A roller chain, 08B, links two lift shafts 406 mm apart in a mobile robot. Over floor joints its upper run could jump and strike the steel plate above. Please design a guide that stops it at mid-span.

Take the plate's underside as datum. The chain's side plates run 17.5 mm below it, level, and the chain is 14.6 mm wide over its plates. The steel plate is 8 mm thick. Two M4x16 cap screws come down through it, 14 mm each way from mid-span, on the chain's centre line.

The chain moves slowly, about 30 mm/s, in both directions and only for some seconds per lift. Forces are just those of a light chain being shaken. Nobody will grease the guide. One per robot, 300 a year.

Dry, slow rubbing against steel chain plates suits acetal, and 300 a year suits milling from plate.

The block fills the gap: 17.5 mm high, so the chain just touches it and has no room to gather speed. At 20 mm wide it covers the chain's 14.6 mm with a little to spare each side. It is 70 mm long, so it always bears on several links.

The chain runs both ways, so both lower ends have a 10 mm radius and no link meets a square edge.

The screws go straight into the plastic. After the 8 mm steel plate, 8 mm of each M4 is left, two diameters, which is enough for this load. The tapped holes stop at 10 mm, so 7.5 mm of solid acetal lies between them and the chain.

The part in CadQuery (millimetres):

```python
"""Chain shoe."""

import math
import cadquery as cq

CHAIN_PITCH = 12.7
CHAIN_PLATE = 11.8
TEETH = 18
CHAIN_R = CHAIN_PITCH / 2 / math.sin(math.pi / TEETH)
SHAFT_DROP = 60
SHOE_L, SHOE_W, SHOE_BOLT = 70, 20, 14
SHOE_H = round(SHAFT_DROP - CHAIN_R - CHAIN_PLATE / 2, 1)
SIDES = (-1, 1)  # left then right

SHOE_BOLTS = [(i * SHOE_BOLT, 0) for i in SIDES]

shoe = (
    cq.Workplane("XY", origin=(0, 0, -SHOE_H))
    .box(SHOE_L, SHOE_W, SHOE_H, centered=(True, True, False))
    .edges("|Y and <Z")
    .fillet(10)
    .faces(">Z")
    .workplane(origin=(0, 0, 0))
    .pushPoints(SHOE_BOLTS)
    .hole(4, 10)
)

result = shoe
```
